Tools for a painting robot bolt to this part, which turns on the arm's last joint and must offer an ISO 9409-1-50-4-M6 face: 63 mm across, a 31.5 mm recess 6 mm deep, four M6 on a 50 mm circle at 45°, and a 6 mm pin hole at (25, 0). With that face as z 0, the joint's output disc, 40 mm across, ends at z −13, with six M3 threads 7 mm deep on a 24 mm circle, the first at 30°, and a 3 mm locating pin at (12, 0) that stands 3.5 mm proud; the joint's fixed case begins at z −16. A 10 kg tool has its centre up to 100 mm ahead of the face and 100 mm off the axis, tools are changed often, and ten flanges are needed a year.

The standard fixes the front and the joint fixes the back, so the work is in joining them within 13 mm. I turn the disc from 6061, then drill, ream and tap it.

At the back a recess of 40.04 mm, 2 mm deep, centres it on the output disc and leaves 1 mm to the fixed case. The 3 mm pin sets its angle, and a drilled mark on the rim shows the zero.

The M3 screws go in from the front. Their heads sink 3.3 mm into the floor of the standard recess, so the tool's centring boss passes over them. That leaves 3.7 mm of metal under each head. The tool's centre lies up to √(113² + 100²) = 151 mm from the joint's face, so its weight bends the joint with 98 N × 151 mm = 14.8 N m at worst. That puts about 2 × 14.8 / (6 × 0.012) = 411 N on the most loaded screw.

The M6 threads run right through, 15 mm or 2.5 diameters, because aluminium threads wear with frequent changes. They open 1 mm from the fixed case, so a tool's screws must reach no more than 15 mm into the flange: a longer one can press on the case and jam the joint.

The part in CadQuery (millimetres):

```python
"""Tool flange."""

import cadquery as cq

CLEAR = {3: 3.4}
SINK = {3: 6.5}
LEAD_IN = 0.5  # chamfer on seats and spigots
PLAY = 0.04  # of a spigot or a bonded seat

WRIST = 90
J6_SEAT = 58
PILOT = 2
DOWEL_D = 3
MARK_D = 2
# ISO 9409-1-50-4-M6
FLANGE_D, FLANGE_PCD, FLANGE_DOWEL, FLANGE_RECESS, FLANGE_RECESS_DEPTH = 63, 50, (25, 0), 31.5, 6

J6_OUT_D, J6_OUT_Z, J6_OUT_PCD, J6_OUT_COUNT, J6_OUT_M = 40, 19, 24, 6, 3
J6_BORE = 14
J6_OUT = J6_SEAT + J6_OUT_Z

FLANGE_T, FLANGE_SINK = WRIST - J6_OUT, 3.3


def tool_flange_profile():
    c, r, recess, centre, bore = LEAD_IN, FLANGE_D / 2, (J6_OUT_D + PLAY) / 2, FLANGE_RECESS / 2, J6_BORE / 2
    return [
        (r, -FLANGE_T - PILOT),
        (r, -c),
        (r - c, 0),
        (centre + c, 0),
        (centre, -c),
        (centre, -FLANGE_RECESS_DEPTH),
        (bore, -FLANGE_RECESS_DEPTH),
        (bore, -FLANGE_T),
        (recess, -FLANGE_T),
        (recess, c - FLANGE_T - PILOT),
        (recess + c, -FLANGE_T - PILOT),
    ]


disc = cq.Workplane("XZ").polyline(tool_flange_profile()).close().revolve(360, (0, 0, 0), (0, 1, 0))

# Reducer screws, sunk into the floor of the recess
disc = (
    disc.copyWorkplane(cq.Workplane("XY", origin=(0, 0, -FLANGE_RECESS_DEPTH)))
    .polarArray(J6_OUT_PCD / 2, 180 / J6_OUT_COUNT, 360, J6_OUT_COUNT)
    .cboreHole(CLEAR[J6_OUT_M], SINK[J6_OUT_M], FLANGE_SINK)
)

# Reducer dowel
disc = disc.copyWorkplane(cq.Workplane("XY")).pushPoints([(J6_OUT_PCD / 2, 0)]).hole(DOWEL_D)

# Mark on the rim, ending in the drill's point
mark = (
    cq.Workplane("XZ", origin=(-FLANGE_D / 2, 0, 1 - FLANGE_T))
    .polyline([(0, 0), (0, MARK_D / 2), (1.5, MARK_D / 2), (1.5 + 0.3 * MARK_D, 0)])
    .close()
    .revolve(360, (0, 0, 0), (1, 0, 0))
)
disc = disc.cut(mark)

# Tool screws and dowel
disc = disc.copyWorkplane(cq.Workplane("XY")).polarArray(FLANGE_PCD / 2, 45, 360, 4).hole(6)
disc = disc.copyWorkplane(cq.Workplane("XY")).pushPoints([FLANGE_DOWEL]).hole(6)

result = disc
```
